Needed: the closed end of a small air cylinder that travels along a rail and carries its own end stop. Sizes are from the cylinder's axis, x sideways and z up.
- The cylinder body's end face is 46 mm wide and reaches 12 mm above the axis. Its mouth is 17 mm in diameter, with an O-ring recess of 19.6 mm around it.
- M3 threads in the body: x ±10, z 8 and x ±15, z −8.
- An M8 stop screw stands at x 27.5, z −10, and an M8 × 1 damper at x −27.5, z −10. Both must be adjustable along the axis.
- The rail below is 18 mm wide, its top at z −16. The part travels over it without touching.
- A plate lies on the body, so nothing may rise above z 12.
- Pressure up to 8 bar; stop force up to 161 N, damper force about 220 N.
- 50 a year, for a dry hall.

Air pressure is the smaller problem: 8 bar over the 19.6 mm recess is 241 N, or 60 N for each of four M3 screws. The stop is what shapes the part, because it stands outside the 46 mm body.

So the cover is an 8 mm plate with an ear on each side, reaching 33.5 mm from the axis. The damper's 220 N acts 4.5 mm beyond the body's flank, on an ear 13 mm high: less than 10 MPa, even beside the threaded hole. The plate's full thickness is tapped for stop and damper, and lock nuts can bear on its outer face.

A spigot 16.96 mm in diameter and 3 mm long centres the cover in the mouth, and the flat face around it closes the O-ring recess. The lower edge has a shallow notch whose roof is at z −15, 1 mm over the rail. I mill it from 6061 and anodise it. Corners below the axis have a 4.5 mm radius, which an ordinary end mill leaves.

The model, in build123d:

```python
"""Slide front cover. Here y is up, the z of the brief; z runs outward along the cylinder's axis, from 0 on the body's end face."""

import itertools
import math
from typing import NamedTuple
from build123d import *

RUN = 0.04  # comes off a shaft that runs or slips in its hole
LEAD_IN = 0.4
DRILL_POINT = 140
PITCH = {2.5: 0.45, 3: 0.5, 4: 0.7, 5: 0.8, 6: 1, 8: 1.25}
CLEARANCE = {2.5: 2.9, 3: 3.4, 4: 4.5, 5: 5.5, 6: 6.6, 8: 9}
COUNTERBORE = {2.5: 5, 3: 6, 4: 8, 5: 9.5, 6: 11}
RELIEF = 1  # a bore is this much wider where ports break in, so a piston seal passes them untouched
RAMP_ANGLE = 20  # an O-ring that has crossed a circlip groove is led back into its bore by a ramp
RAMP_L = round(LEAD_IN / math.tan(math.radians(RAMP_ANGLE)), 1)
SLIDE_H = 42
TABLE_T = 9
RAIL_H = 7
RAIL_SUNK = 2
SLIDE_W = 46
CROSS_BORE = 16
CROSS_Z = 30
SLIDE_TOP = SLIDE_H - CROSS_Z
LID_T, LID_SPIGOT, EAR_X, EAR_Z = 8, 3, 33.5, (-16, -3)
RAIL_GAP, RAIL_NOTCH = 1, (11, 14)  # the covers pass over the rail in a notch: its gap, and half its width at roof and mouth
RAIL_NOTCH_Z = TABLE_T - RAIL_SUNK + RAIL_H + RAIL_GAP - CROSS_Z
LID_SCREWS = [(-10, 8), (10, 8), (-15, -8), (15, -8)]
CROSS_STOP = (27.5, -10)
WAY = {"+X": (1, 0, 0), "-X": (-1, 0, 0), "+Y": (0, 1, 0), "-Y": (0, -1, 0), "+Z": (0, 0, 1), "-Z": (0, 0, -1)}


class Step(NamedTuple):
    """One diameter of a hole; its depth counts from the mouth."""

    kind: str
    d: float
    depth: float
    through: bool = False
    pitch: float = 0
    width: float = 0
    ramp: bool = False


class Holes(NamedTuple):
    """Like holes: the way their mouths look, the mouths' middles, and the steps from the mouth inward."""

    face: str
    at: list
    steps: list


def drilled(d, depth, through=False):
    return [Step("drill", d, depth, through)]


def tapped(d, depth, through=False, pitch=0):
    return [Step("tap", d, depth, through, pitch or PITCH[d])]


def sunk(d, depth):
    return [Step("sink", d, depth)]


def cleared(size, thickness):
    return drilled(CLEARANCE[size], thickness, True)


def counterbored(size, depth, thickness):
    return sunk(COUNTERBORE[size], depth) + cleared(size, thickness)


def grid(*axes):
    """Every point that these x, y and z give; each is one size or several."""
    return list(itertools.product(*(a if isinstance(a, (tuple, list)) else [a] for a in axes)))


def core(step):
    """Diameter and depth of the drill that opens a step."""
    if step.kind == "tap":
        return round(step.d - step.pitch + 0.01, 1), step.depth + (0 if step.through else 2 * step.pitch)
    if step.kind == "ream":
        return step.d - 0.2, step.depth + (0 if step.through else 1)
    return step.d, step.depth


def point_length(d):
    return d / 2 / math.tan(math.radians(DRILL_POINT / 2))


def half_section(points):
    with BuildSketch(Plane.XZ) as section:
        Polygon(*[p for p, _ in itertools.groupby(points)], align=None)
    return section.sketch


def hole_profile(steps):
    """Radius and height round a hole whose mouth lies at z = 0."""
    bores = [s for s in steps if s.kind != "groove"]
    points, top = [(0, 0)], 0
    for step in bores:
        r = step.d / 2
        lead = LEAD_IN * (top == 0 and step.kind in ("seat", "ream"))
        points += [(r + lead, -top), (r, -top - lead)]
        for ring in steps:
            if ring.kind == "groove" and top < ring.depth <= step.depth:
                near = ring.width - ring.depth
                points += [(r, near), (ring.d / 2, near), (ring.d / 2, -ring.depth), (r + LEAD_IN * ring.ramp, -ring.depth), (r, -ring.depth - RAMP_L * ring.ramp)]
        points.append((round(r - (step.depth - top) * (step.kind == "cone"), 6), -step.depth))
        top = step.depth
    if step.through or step.kind in ("seat", "sink", "cone"):
        return points + [(0, -top)]
    d, depth = core(step)
    return points + [(d / 2, -top), (d / 2, -depth), (0, -depth - point_length(d))]


def facing(face, point):
    return Plane(point, z_dir=WAY[face]).location


def mouths(row, depth=0):
    """A place in each hole of a row, so deep, with z pointing out."""
    return [facing(row.face, p) * Pos(0, 0, -depth) for p in row.at]


def drill(table):
    """Cuts a table of holes from the part that is being built."""
    for row in table.values():
        tool = Solid.revolve(half_section(hole_profile(row.steps)).face(), 360, Axis.Z)
        with Locations(*mouths(row)):
            add(tool, mode=Mode.SUBTRACT)


def symmetric(half):
    """An outline from its +x half."""
    return half + [(-x, y) for x, y in reversed(half)]


def spigot(bore):
    with BuildSketch() as sketch:
        Circle((bore + RELIEF - RUN) / 2)
    return sketch.sketch


FRONT_LID_HOLES = {
    "screws": Holes("+Z", [(x, y, LID_T) for x, y in LID_SCREWS], counterbored(3, 3.2, LID_T)),
    "stop screw": Holes("+Z", grid(*CROSS_STOP, LID_T), tapped(8, LID_T, True)),
    "damper": Holes("+Z", grid(-CROSS_STOP[0], CROSS_STOP[1], LID_T), tapped(8, LID_T, True, pitch=1)),
}


def lid_outline():
    notch = [(RAIL_NOTCH[0], RAIL_NOTCH_Z), (RAIL_NOTCH[1], EAR_Z[0])]
    with BuildSketch() as outline:
        Polygon(*symmetric([*notch, (EAR_X, EAR_Z[0]), (EAR_X, EAR_Z[1]), (SLIDE_W / 2, EAR_Z[1]), (SLIDE_W / 2, SLIDE_TOP)]), align=None)
        fillet([v for v in outline.vertices() if v.Y < 0], 4.5)
    return outline.sketch


holes = FRONT_LID_HOLES

with BuildPart() as cover:
    extrude(lid_outline(), LID_T)
    extrude(spigot(CROSS_BORE), -LID_SPIGOT)
    chamfer(cover.edges().sort_by(Axis.Z)[0], LEAD_IN)
    drill(holes)

result = cover.part
```
